Where a robot's wiring enters the roll joint, the harness has to be tied down so that its twist does not travel back to the plugs. The holder screws to the end of a post with one M4; from that seat, the harness, 13 mm thick, runs parallel to the post at 28.5 mm from its axis, and the cable tie goes round it 40 mm above the seat. A fitter may pull the harness with 50 N straight away from the post; the tie must not slip along or off, and 1,000 are needed a year.

A post on one line and a harness on a parallel one call for an L: a foot that reaches across and a leg that runs beside the harness. It is laser cut from 3 mm S235, bent once and zinc plated.

The foot puts the leg's outer face 22 mm from the screw, so a harness of 6.5 mm radius lies against it at 28.5. The strip is 12 mm wide. Between 36 and 44 mm up, notches from both edges leave a neck 6 mm wide; the tie sits in it round the 40 mm mark, and the full-width head above, up to 48 mm, keeps it on.

A 50 N pull at 40 mm bends the foot with 50 x 38.5 = 1,925 N mm. At the 4.5 mm screw hole, the weakest section, that is 1,925 / 11.25 = 171 MPa, below the steel's 235.

The model, in CadQuery:

```python
"""Elbow angle."""

import cadquery as cq

CLEAR = {2.5: 2.9, 3: 3.4, 4: 4.5, 5: 5.5, 6: 6.6, 8: 9, 10: 11}
ANGLE_SHEET = 3
TAB = 10
TAB_NECK = 6
ANGLE_HEEL = 5.5
ELBOW_FOOT = 22
ANGLE_LEG = 48
ANGLE_WIDTH = 12
ANGLE_TIE = 40


def angle(foot, leg, width, windows):
    """A bent bracket, screwed at the origin; windows are cut in its leg as (across, across, height, height)."""
    t = ANGLE_SHEET
    bracket = (
        cq.Workplane("XZ")
        .moveTo(-ANGLE_HEEL, 0)
        .lineTo(foot - 2 * t, 0)
        .tangentArcPoint((foot, 2 * t), relative=False)
        .lineTo(foot, leg)
        .lineTo(foot - t, leg)
        .lineTo(foot - t, 2 * t)
        .tangentArcPoint((foot - 2 * t, t), relative=False)
        .lineTo(-ANGLE_HEEL, t)
        .close()
        .extrude(width / 2, both=True)
    )
    bracket = bracket.cut(cq.Workplane("XY").circle(CLEAR[4] / 2).extrude(t))
    for u0, u1, v0, v1 in windows:
        window = (
            cq.Workplane("YZ", origin=(foot - t, 0, 0))
            .center((u0 + u1) / 2, (v0 + v1) / 2)
            .rect(abs(u1 - u0), abs(v1 - v0))
            .extrude(t)
            .edges("|X")
            .fillet(1)
        )
        bracket = bracket.cut(window)
    return bracket


ELBOW_BRACKET = (ELBOW_FOOT, ANGLE_LEG, ANGLE_WIDTH, [(side * TAB_NECK / 2, side * TAB, ANGLE_TIE - 4, ANGLE_TIE + 4) for side in (1, -1)])

result = angle(*ELBOW_BRACKET)
```
